The thumb of a hand prosthesis swings sideways on a plastic wrist plate. One hundred times a year, a part is needed that gives this swivel a firm footing in the plastic.

- Datum: the swivel axis, where it meets the plate's top face; x points toward the thumb's tip.
- An M2.5 screw on this axis holds down a washer with a 5.9 mm spigot, which stands on this part.
- The swinging arm is 2.3 mm thick and has a window, 6.5 mm wide, that starts 4.1 mm from the axis and keeps its width to about 6.4 mm. A 2.5 mm peg in it must limit the swing to 20° each way.
- A 60 N push on the thumb's tip, 110 mm from the axis, pulls the screw with about 1050 N.
- The plate's raised pad runs from x = -6.7 to 8.3 and is 12.4 mm wide.
- Sweat and rain.

A thread in plastic would not last under 1050 N, so screw and peg both stand in one steel T-nut, slid into the plate from the end of its pad and glued there.

The peg's place follows from the window: (6.5 − 2.5) / 2 / sin 20° = 5.85 mm from the axis. At 20° it touches the window 5.5 mm from the axis, where the sides are still parallel.

The nut is 12.7 mm long and 3.8 mm thick, which gives the M2.5 screw more than eight turns. Its neck is 5 mm wide and its flange 8.4 mm, so a lip of 1.7 mm on each side pulls on the plastic: 1050 / (2 × 1.7 × 12.7) = 24 MPa.

The T is milled from 304 stainless bar. This needs no hardening, since the arm turns on the washer's spigot. The peg's hole is 0.02 mm under size for a press fit, and the piece is blackened.

The part in build123d (millimetres):

```python
"""Swivel seat."""

import math
from build123d import *

def polar(centre, radius, angle):
    return (centre[0] + radius * math.cos(math.radians(angle)), centre[1] + radius * math.sin(math.radians(angle)))


def heading(a, b):
    return math.degrees(math.atan2(b[1] - a[1], b[0] - a[0]))


PIN = 2.5
TIGHT = -0.02
LEAD_IN = 0.2
M2_5 = 2.5
SWING = 20
PEG_ROOM = 6.5
SEAT_X, SEAT_W, SEAT_T, SEAT_FLANGE = (-4.4, 8.3), 5, 3.8, (8.4, 1.4)  # steel T-nut in the wrist plate for screw and peg
PEG_R = (PEG_ROOM - PIN) / 2 / math.sin(math.radians(SWING))


def course(*stations, closed=True):
    """Lines and arcs through stations: (x, y) a corner, (x, y, r) a rounded one, ((x, y), r) a circle that is passed on its right (r < 0: left)."""
    rings = [(s[0], s[1], 0) if isinstance(s[0], tuple) else (s[:2], 0, s[2] if len(s) > 2 else 0) for s in stations]
    pairs = list(zip(rings, rings[1:] + rings[:closed]))
    ways = [heading(a, b) + math.degrees(math.asin((ra - rb) / math.dist(a, b))) for (a, ra, _), (b, rb, _) in pairs]
    bends = []
    for k, (centre, radius, corner) in enumerate(rings):
        come, go = ways[k - 1 if k or closed else 0], ways[min(k, len(ways) - 1)]
        turn = (go - come) % 360 - 360 * (radius < 0) if radius else (go - come + 180) % 360 - 180
        if corner:
            radius = math.copysign(corner, turn)
            centre = polar(centre, radius / math.cos(math.radians(turn / 2)), come + turn / 2 + 90)
        bends.append([polar(centre, radius, come - 90 + turn * part) for part in (0, 0.5, 1)])
    edges = []
    for bend, after in zip(bends, bends[1:] + bends[:closed]):
        if math.dist(bend[0], bend[2]) > 1e-6:
            edges.append(Edge.make_three_point_arc(*bend))
        edges.append(Edge.make_line(bend[2], after[0]))
    return edges


def outline(*stations):
    """The face inside a closed course that runs anticlockwise."""
    return Face(Wire(course(*stations)))


def slab(face, z0, z1, mode=Mode.ADD):
    """Extrudes a side view from z0 to z1."""
    return extrude(Pos(0, 0, z0) * face, z1 - z0, dir=(0, 0, 1), mode=mode)


def across(face, width, mode=Mode.ADD):
    """Extrudes a side view evenly to both sides."""
    return slab(face, -width / 2, width / 2, mode)


def lengthwise(face, x0=-50, x1=50, mode=Mode.INTERSECT):
    """Extrudes a cross-section (y, z) from x0 to x1."""
    return extrude(Plane.YZ.offset(x0) * face, x1 - x0, dir=(1, 0, 0), mode=mode)


def disc(centre, radius):
    return Pos(*centre) * Face(Wire.make_circle(radius))


def countersink(place, diameter, hole):
    with Locations(place):
        Cone(hole / 2, diameter / 2, (diameter - hole) / 2, align=(Align.CENTER, Align.CENTER, Align.MAX), mode=Mode.SUBTRACT)


def pin_hole(centre, diameter, mouth=None):
    """Cuts a round hole right through, with a lead-in at z = mouth if that is given."""
    across(disc(centre, diameter / 2), 40, Mode.SUBTRACT)
    if mouth is not None:
        countersink(Pos(*centre, mouth), diameter + 2 * LEAD_IN, diameter)


def seat_section(room=0):
    """The T across the swivel seat."""
    flange, thickness = SEAT_FLANGE
    steps = [(SEAT_W / 2 + room, 0), (SEAT_W / 2 + room, thickness - SEAT_T + room), (flange / 2 + room, thickness - SEAT_T + room), (flange / 2 + room, -SEAT_T - room)]
    return outline(*[(-y, z) for y, z in steps], *steps[::-1])


with BuildPart() as seat:
    lengthwise(seat_section(), *SEAT_X, Mode.ADD)
    pin_hole((0, 0), M2_5)
    pin_hole((PEG_R, 0), PIN + TIGHT, 0)

result = seat.part
```
